- Gear that rolls a robot's forearm tube and ends its travel. Datum: the tube's axis, z = 0 at the shoulder of the tube's Ø22 collar.
- Tube: Ø20, with a milled flat 5 mm wide and 0.5 mm deep, centred at z = 9. The gear slides on from the free end and must come off again. The wrist's Ø26 neck is bonded to that end afterwards.
- Pinion: 18 teeth, module 0.8, 20°, at 24.8 mm, teeth from z = -1 to 7.
- Two fixed horns, from 14.6 to 20.5 mm radius and z = 7.4 to 12.1, lie on the pinion's side. A 3 mm pin, 8 mm long, must turn with the gear and meet them at 142° either way from mid-travel, where it points away from the pinion. The tube's flat then lies 90° clockwise from the pinion, seen from the free end.
- A cover's wall stands at z = 13.5.
- 1.15 N m rated, 2 N m peak, 60°/s, grease. It rides on the forearm, so weight counts.
- One per robot, 100 a year.

With 18 teeth at 24.8 mm and module 0.8, the gear has 44. At 2 N m they carry 2 / 0.0176 = 114 N, which on 6 mm of width is 114 / (6 x 0.8 x 0.40) = 59 MPa. Aluminium 7075-T6 bears that and saves weight on the forearm; hard anodising gives the flanks a wearing surface. The blank is turned and bored, then hobbed.

Beside the teeth a Ø28 hub makes the whole 12 mm long, 1.5 mm short of the cover. It clears the horns by 0.6 mm, and its wall of 4 mm holds two radial holes at z = 9. One is tapped M3 for a set screw on the tube's flat, which lets the gear come off again until the wrist is bonded on. The other takes the stop pin, which stands about 4 mm out of the hub and meets the horns.

The bore is Ø20.05, so the gear slides on but runs close to true. The single set screw is the weak spot: at 2 N m it has to hold 200 N at the tube's surface.

On a finished arm the gear doesn't come off as the brief asks: its bore can't pass the wrist's Ø26 neck. The neck must be made detachable; until it is, a worn gear can only be changed together with the tube and the wrist's socket.

The part in build123d (millimetres):

```python
"""Roll wheel. Its hub has an M3 set screw on +X and the stop pin on -Y."""

import math
from functools import cache
from build123d import *

LEAD_IN = 0.4
MODULE = 0.8
PIN_D = 3
ROLL_WHEEL_TEETH = 44
ROLL_BACKLASH = 0.05
ROLL_WHEEL_W = 6
ROLL_HUB_D = 28
ROLL_HUB_L = 6
TUBE_D = 20
ROLL_WHEEL_BORE = TUBE_D + 0.05
UP = (Align.CENTER, Align.CENTER, Align.MIN)
DOWN = (Align.CENTER, Align.CENTER, Align.MAX)
CUT = Mode.SUBTRACT


def polar(r, angle):
    return r * math.cos(math.radians(angle)), r * math.sin(math.radians(angle))


def facing(point, normal):
    """A place on a face, with Z out of it."""
    return Plane(point, z_dir=normal).location


def bore(d, depth):
    """A flat-bottomed hole under each open location."""
    Cylinder(d / 2, depth, align=DOWN, mode=CUT)


def turned(outline):
    """A solid of revolution about Z from (radius, z) corners."""
    with BuildPart() as piece:
        with BuildSketch(Plane.XZ):
            with BuildLine():
                Polyline(*outline, close=True)
            make_face()
        revolve(axis=Axis.Z)
    return piece.part


@cache
def toothed(module, teeth, backlash):
    """Involute spur teeth, 20 degrees, with a tooth on +X."""
    pitch = module * teeth / 2
    base, tip, root = pitch * math.cos(math.radians(20)), pitch + module, pitch - 1.25 * module
    involute = lambda r: math.degrees(math.tan(a := math.acos(min(base / r, 1))) - a)
    half = lambda r: 90 / teeth - math.degrees(backlash / 2 / pitch) + involute(pitch) - involute(r)
    low = max(base, root)
    radii = [low + (tip - low) * k for k in (0, 0.12, 0.35, 0.65, 1)]
    edges = []
    for k in range(teeth):
        at, step = 360 * k / teeth, 360 / teeth
        for side in (-1, 1):
            edges.append(Edge.make_spline([Vector(*polar(r, at + side * half(r))) for r in radii]))
            if low > root:
                edges.append(Edge.make_line(polar(root, at + side * half(low)), polar(low, at + side * half(low))))
        edges.append(Edge.make_three_point_arc(polar(tip, at - half(tip)), polar(tip, at), polar(tip, at + half(tip))))
        edges.append(Edge.make_three_point_arc(polar(root, at + half(low)), polar(root, at + step / 2), polar(root, at + step - half(low))))
    face = Face(Wire(edges))
    return face if face.normal_at().Z > 0 else -face


def mouth(hole):
    """Lead-in of a bore under the open location."""
    r = hole / 2 + LEAD_IN
    add(turned([(0, 0), (r, 0), (r - 1.5, -1.5), (0, -1.5)]), mode=CUT)


ROLL_HUB_MID = ROLL_WHEEL_W + ROLL_HUB_L / 2

length, hub = ROLL_WHEEL_W + ROLL_HUB_L, ROLL_HUB_D / 2
with BuildPart() as wheel:
    extrude(toothed(MODULE, ROLL_WHEEL_TEETH, ROLL_BACKLASH), ROLL_WHEEL_W)
    Cylinder(hub, length, align=UP)
    chamfer(wheel.edges().group_by(Axis.Z)[-1], 0.5)
    Hole(ROLL_WHEEL_BORE / 2)
    with Locations((0, 0, length), facing((0, 0, 0), (0, 0, -1))):
        mouth(ROLL_WHEEL_BORE)
    with Locations(facing((hub, 0, ROLL_HUB_MID), (1, 0, 0))):
        bore(3, hub)
    with Locations(facing((0, -hub, ROLL_HUB_MID), (0, -1, 0))):
        bore(PIN_D, hub)

result = wheel.part
```
